Four flat steel strips leave a coil, go round a quarter bend and begin to fan out. A printed body guides them there, and its open side needs a lid.

In the lid's plane the boom runs along +y from the origin. The bend's centre is (-150, 0). The strips run in a channel 144 to 156 mm from it, inside a wall that ends at 168. Past the bend the channel widens from ±8 mm at y = 15 to ±22 at y = 70. Pressed-in roller pins stand at 160 mm from the bend's centre, and loose slit guides reach to 0.2 mm under the lid.

Neighbours in the same plane, 6 mm thick: a disc of 168 mm radius round (-205, 0), and a frame that starts at y = 75. The body takes 2.9 mm tapping screws on both sides of the channel.

Strip edges pass 5 mm below and may wander. The fan should be visible. 15 a year.

The lid has to keep pins and guides from creeping out, and must not scratch a strip that wanders against it. Acetal slides well on steel. I take 6 mm sheet, flush with disc and frame, laser-cut because the part is flat.

The outline is a crescent. Outside it follows the body's 168 mm arc. Inside it follows the disc at 168.3 mm, which leaves a 0.3 mm gap, and it stops 0.3 mm short of the frame. From y = 60 on the inner edge runs straight at x = -45.75, so there the gap to the disc opens from 2 to 8 mm; only solid body lies under it. At its far end it narrows to about 9 mm between the two arcs.

Seventeen 3.4 mm holes follow the channel: seven at 162 mm from the bend's centre, four at 136 mm, and six beside the fan. With screws on both sides of its wide part the lid can't bow over the channel. A tapered window, ±8 mm at y = 15 to ±21 at y = 66, shows whether the strips are opening properly.

Left open, 16 to 42 mm wide, that window would let a finger reach the strips 11 mm down. When the boom runs in, with up to 200 N, they can draw it into the narrowing channel. So six bars, each 4 mm wide, cross the window and leave slots of 4 mm at most. ISO 13857 asks for 2 mm of distance behind such a slot, and even a strip that wanders against the lid is 6 mm down. Each slot shows all four strips, and as the slots lie across their run, a strip's edge can't drop into one. A clear pane on top would keep fingers out too, but is one more piece to cut, and can be left off. Screws 16 mm long reach 10 mm into the body.

The model, in FreeCAD:

```python
"""Throat cover."""

import math

import FreeCAD as App
import Part
from FreeCAD import Vector

PLAY = 0.3
CLEAR = {2.2: 2.6, 2.9: 3.4, 3: 3.4, 3.5: 4, 4: 4.5, 4.2: 4.8, 6: 6.6}     # screw: clearance hole


def polar(radius, angle, centre=(0, 0)):
    turn = math.radians(angle)
    return (centre[0] + radius * math.cos(turn), centre[1] + radius * math.sin(turn))


def mirrored(half):
    return [*half, *((-x, y) for x, y in reversed(half))]


HUB_X = -205
HUB_AT = (HUB_X, 0)
HOUSING_R = 168
PLATE_T = 6
BEND_R, CHANNEL = 150, 6                             # the stack's guided bend; half its channel
BEND_AT = (-BEND_R, 0)
NOSE_HALF = 55
NOSE_INSIDE = 43
DEEP_Y = 60
COVER_Y = 75
FLARE_Y = 100
SEAM_Y = 170
FAN = [(CHANNEL, 0), (8, 15), (22, 70), (NOSE_INSIDE, 130), (NOSE_INSIDE, SEAM_Y)]
COVER_SCREWS = [*(polar(162, a, BEND_AT) for a in (-7, -17, -33, -42, -58, -68, -78)),
                *(polar(136, a, BEND_AT) for a in (-7, -17, -33, -42)), *mirrored([(14, 12), (20, 32), (29, 56)])]


def block(x, y, z):
    return Part.makeBox(x[1] - x[0], y[1] - y[0], z[1] - z[0], Vector(x[0], y[0], z[0]))


def hole(d, depth, at):
    return Part.makeCylinder(d / 2, depth, Vector(at[0], at[1], 0))


def flare(y):
    """Half the width of the body, where it widens past the bend."""
    start = HOUSING_R - BEND_R
    return start + (NOSE_HALF - start) * y / FLARE_Y


def throat_face(end):
    """The throat from the side, round the bend and up to that place."""
    first, middle, last = (Vector(*polar(HOUSING_R, a, BEND_AT), 0) for a in (-90, -45, 0))
    bend = Part.Arc(first, middle, last).toShape()
    sides = Part.makePolygon([last, Vector(flare(end), end, 0), Vector(-NOSE_HALF, end, 0),
                              Vector(-NOSE_HALF, 0, 0), Vector(*BEND_AT, 0), first])
    return Part.Face(Part.Wire([bend, *sides.Edges]))


through = (0, PLATE_T)
cover = throat_face(COVER_Y - PLAY).extrude(Vector(0, 0, PLATE_T))
cover = cover.cut(hole(2 * (HOUSING_R + PLAY), PLATE_T, HUB_AT))
cover = cover.cut(block((-NOSE_HALF, -flare(COVER_Y)), (DEEP_Y, COVER_Y), through))

corners = [Vector(x, y, 0) for x, y in mirrored([FAN[1], (21, 66)])]
window = Part.Face(Part.makePolygon([*corners, corners[0]])).extrude(Vector(0, 0, PLATE_T))
for y in range(19, 66, 8):                           # bars across the window keep fingers off the strips
    window = window.cut(block((-21, 21), (y, y + 4), through))
cover = cover.cut(window)

cover = cover.cut([hole(CLEAR[2.9], PLATE_T, at) for at in COVER_SCREWS])

result = cover
Part.show(result)
```
